- A dark band round a small wooden garden bucket, to look like a cooper's iron hoop and back up the glued staves.
- The bucket has eight flat staves that lean outward by 5.5° and are 9 mm thick. Number them 0 to 7 from the front.
- The band's middle is 69 mm up the staves, where the bucket is 106 mm across its flats.
- Every stave except 2 and 6 has a 2 mm pilot there, at the middle of its width, for a 2.9 × 6.5 mm screw with a 5.5 mm head.
- The staves' size varies a little with moisture and gluing.
- It is fitted from below, after the bucket has been stained.
- Outdoors, often wet. 5,000 a year.

A closed ring would have to match each bucket exactly. An open band doesn't, so the ends stop 2 mm apart and the gap is there to take up the variation. Three round screw holes would prevent that: they would have 0.3 mm of play on the screws, and so meet the pilots in staves 0, 3 and 4 only while the bucket's girth is within about 0.3 mm of its drawn size. So the holes at staves 3 and 4 are slots, 3.2 mm wide and 5.2 mm long, lengthwise in the band. They allow 2 mm of girth either way: the pilot in stave 4 is then 1 mm out of place, and its slot gives 1.15 mm.

- **Material:** galvanised steel strip, 0.5 mm thick, painted black. It bends easily by hand to the staves and looks like iron. The zinc guards it where the paint is scratched.
- **Making:** cut flat, holed, then bent at the bucket's corners with a 0.5 mm inside radius. The sides lean by 5.5° like the staves, so the band lies flat on them.
- **Width:** 11 mm. The 3.2 mm screw holes keep 3.9 mm of metal on each side, and the 5.5 mm heads sit well within the band.
- **Seam:** at the back, on the corner between staves 3 and 4, out of sight from the front.
- **Screws:** three. Those in staves 3 and 4 hold the two ends down, and the one in stave 0 holds the front. The slots have a price: if a glued joint under the band opens and the screw heads' grip slips, it can gape by 1.3 mm on a bucket of the drawn size before the screws catch (1.15 mm in a slot and 0.15 mm in the round hole), and by 2.3 mm on one with 2 mm less girth.

CAD program (CadQuery, mm):

```python
"""Upper hoop."""

from math import cos, radians, sin
import cadquery as cq

SCREW_HOLE = 3.2
SCREW_SLOT = 5.2  # length of the slots beside the seam, which let the girth vary
STAVES = 8
TAPER = 5.5
BUCKET_R = 46.5
STAVE_T = 9
STAVE_L = 100
HOOP_W = 11
HOOP_T = 0.5
HOOP_BEND = 0.5
UPPER_HOOP = (69, (0, 3, 4))
SEAM_AFTER, SEAM_GAP = 3, 2  # the hoop's seam, at the back
COS_T = cos(radians(TAPER))
SIN_T = sin(radians(TAPER))
STAVE_PLANE = cq.Plane(origin=(0, -BUCKET_R, 0), xDir=(0, -SIN_T, COS_T), normal=(0, COS_T, SIN_T))


def make_cone(t):
    """The staves' eight-sided cone, grown by t, with its corners bent."""
    foot_r = BUCKET_R + t / COS_T
    top_r = foot_r + STAVE_L * SIN_T / COS_T
    corner = cos(radians(180 / STAVES))
    return (
        cq.Workplane("XY")
        .transformed(rotate=(0, 0, 180 / STAVES))
        .polygon(STAVES, 2 * foot_r / corner)
        .workplane(offset=STAVE_L)
        .polygon(STAVES, 2 * top_r / corner)
        .loft(ruled=True)
        .edges(">>Z[1]")
        .fillet(HOOP_BEND + t)
    )


def make_hoop(place, screws):
    """A strip bent round the staves, in the bucket's coordinates."""
    foot = (place - HOOP_W / 2) * COS_T
    band = cq.Workplane("XY", origin=(0, 0, foot)).box(
        4 * BUCKET_R, 4 * BUCKET_R, HOOP_W * COS_T, centered=(True, True, False)
    )
    seam = (
        cq.Workplane("XY")
        .box(SEAM_GAP, 2 * BUCKET_R, STAVE_L, centered=(True, False, False))
        .translate((0, -2 * BUCKET_R, 0))
        .rotate((0, 0, 0), (0, 0, 1), (SEAM_AFTER + 0.5) * 360 / STAVES)
    )
    hoop = make_cone(HOOP_T).cut(make_cone(0)).intersect(band).cut(seam)
    hole = cq.Workplane(STAVE_PLANE).center(place, 0).circle(SCREW_HOLE / 2).extrude(STAVE_T, both=True)
    slot = cq.Workplane(STAVE_PLANE).center(place, 0).slot2D(SCREW_SLOT, SCREW_HOLE, 90).extrude(STAVE_T, both=True)
    for k in screws:
        cutter = slot if k in (SEAM_AFTER, SEAM_AFTER + 1) else hole
        hoop = hoop.cut(cutter.rotate((0, 0, 0), (0, 0, 1), k * 360 / STAVES))
    return hoop


result = make_hoop(*UPPER_HOOP)
```
